- Fixed half of a six-port valve's face seal; 1,000 a year.
- Datum: centre of the sealing face. Angles run anticlockwise, seen from behind.
- Ports at 2.5 mm radius: vents 0° and 60°, loop 120° and 300°, pump 180°, column 240°.
- A polyimide rotor, 18 mm across, turns 60° on the face. Its two grooves are 0.6 mm wide and 60° long; in LOAD they start at 60° and 180°, and INJECT is 60° further on. Alone they shut the pump from 12° to 48° of the turn; it must always have an open way.
- A square-ended 0.72 mm needle is pushed against the ports at 0° and 300°, and must stop there.
- Behind: a PEEK holder with a 17 mm pocket, 2.2 mm deep, its floor 3 mm behind the datum, and 0.45 mm holes at the ports. Three 2.5 mm pins at 7 mm radius, 30°, 150° and 250°, stand 1.7 mm out of the floor.
- Preload 2,100 to 2,800 N; liquid 34 to 40 MPa; torque 0.92 N m.

The face must stay flat while a softer rotor wears on it, so it is alumina: pressed, fired, ground on the rim and lapped on both sides. Every feature opens to a face, so the press needs no undercuts.

Only a 6.6 mm land touches the rotor, which gives 2,100 / 34.2 = 61 MPa against 34 MPa of liquid. Contact over the full 17 mm would give only 2,100 / 227 = 9 MPa. The rest lies 0.3 mm back. A 7.2 mm land seals on the holder at 2,100 / 40.7 = 52 MPa.

The 0.45 mm holes match the holder's and stop the 0.72 mm needle. A seventh, at 219°, joins the pump's port through a channel in the back, 0.5 mm wide and 0.45 mm deep, which the holder closes. The leaving groove covers this hole until 51° of the turn, and the next reaches the pump at 48°.

The 17.08 mm rim presses into the pocket. Radial keyways, 2.6 mm wide, leave the pins 0.25 mm for scatter in shrinkage. Their uneven angles allow one position only.

The model, in OpenSCAD:

```openscad
// Stator face.

$fn = 96;

EDGE = 0.3;
PORT_R = 2.5;
PASSAGE = 0.45;
function port(n) = (n + 1) % 6 * 60;  // 2 pump, 3 column, 1 and 4 loop, 5 and 6 vents
FACE_D = 17;
FACE_T = 3;
FACE_PRESS = 0.08;
KEY_W = 2.6;
KEY_R = 6.8;
KEY_DEPTH = 1.9;
LAND_D = 6.6;
BACK_LAND_D = 7.2;
LAND_H = 0.3;
LAND_FLANK = 0.5;
// make-before-break passage, with 3 degrees of overlap
BYPASS_AT = port(2) + 39;
BYPASS_W = 0.5;
BYPASS_DEPTH = 0.45;
HOLDER_PINS = [30, 150, 250];

d = FACE_D + FACE_PRESS;
eps = 0.01;

module at_polar(r, angle) {
    rotate(angle) translate([r, 0]) children();
}

module blank() {
    rotate_extrude()
        polygon([
            [0, 0],
            [LAND_D / 2, 0],
            [LAND_D / 2 + LAND_FLANK, LAND_H],
            [d / 2 - EDGE, LAND_H],
            [d / 2, LAND_H + EDGE],
            [d / 2, FACE_T - LAND_H - EDGE],
            [d / 2 - EDGE, FACE_T - LAND_H],
            [BACK_LAND_D / 2, FACE_T - LAND_H],
            [BACK_LAND_D / 2, FACE_T],
            [0, FACE_T]
        ]);
}

module keyway() {
    hull()
        for (r = [KEY_R, FACE_D - KEY_R])
            translate([r, 0]) circle(d = KEY_W);
}

module arc_slot(r, start, end, w, steps = 13) {
    step = (end - start) / steps;
    for (i = [0 : steps - 1])
        hull()
            for (j = [i, i + 1])
                at_polar(r, start + j * step) circle(d = w);
}

difference() {
    blank();

    // radial keyways fit the pins, however it shrinks
    translate([0, 0, FACE_T - KEY_DEPTH])
        linear_extrude(KEY_DEPTH + eps)
            for (a = HOLDER_PINS)
                rotate(a) keyway();

    // buried under the holder, from port 2 to the seventh hole
    translate([0, 0, FACE_T - BYPASS_DEPTH])
        linear_extrude(BYPASS_DEPTH + eps)
            arc_slot(PORT_R, port(2), BYPASS_AT, BYPASS_W);

    for (a = [for (n = [1 : 6]) port(n), BYPASS_AT])
        at_polar(PORT_R, a)
            translate([0, 0, -eps])
                cylinder(d = PASSAGE, h = FACE_T + 2 * eps);
}
```
